Two identical pads in each servo, 400,000 a year, keep a motor and a circuit board pressed up against their seats through vibration. Each works in a 2.2 mm gap between a flat plastic floor and the parts above, which can stray by 0.2 mm together; one pad sits centrally under the motor's 5 mm rear boss, which stands 0.2 mm below the board, the other under the board's far end, across the lead's three low solder joints. Component legs and walls leave 8 x 5.7 mm of floor for either.

A moulded spring finger would have to cope with 0.2 mm of stray in a 2.2 mm gap, and foam does that without a tool of any depth. The pad is 3.0 thick, so it is squeezed by 0.8 nominally, and by 1.0 under the motor's boss. With the full stray against it, 0.6 remains and the parts are still pressed.

At 7.5 x 5.0 mm it covers the 5 mm boss and stays inside the free floor. Corners have a 0.5 radius, which suits a steel-rule die and leaves no sharp tip to lift. The firm polyurethane sheet comes with adhesive on it, so the pad stays on the floor while the servo is closed. One size serves both places and saves a second die.

The model, in FreeCAD:

```python
"""Foam pad. One presses the motor to its seat, the other the board to its ledges."""

import FreeCAD as App
import Part
from FreeCAD import Vector

PAD_W, PAD_L, PAD_T, PAD_R = 7.5, 5.0, 3.0, 0.5  # free size; squeezed by 0.8, it takes up the 0.2 by which case, motor and board stray together

pad = Part.makeBox(PAD_W, PAD_L, PAD_T, Vector(-PAD_W / 2, -PAD_L / 2, 0))
upright = [e for e in pad.Edges if e.BoundBox.ZLength > PAD_T / 2]
pad = pad.makeFillet(PAD_R, upright)

result = pad
Part.show(result)
```
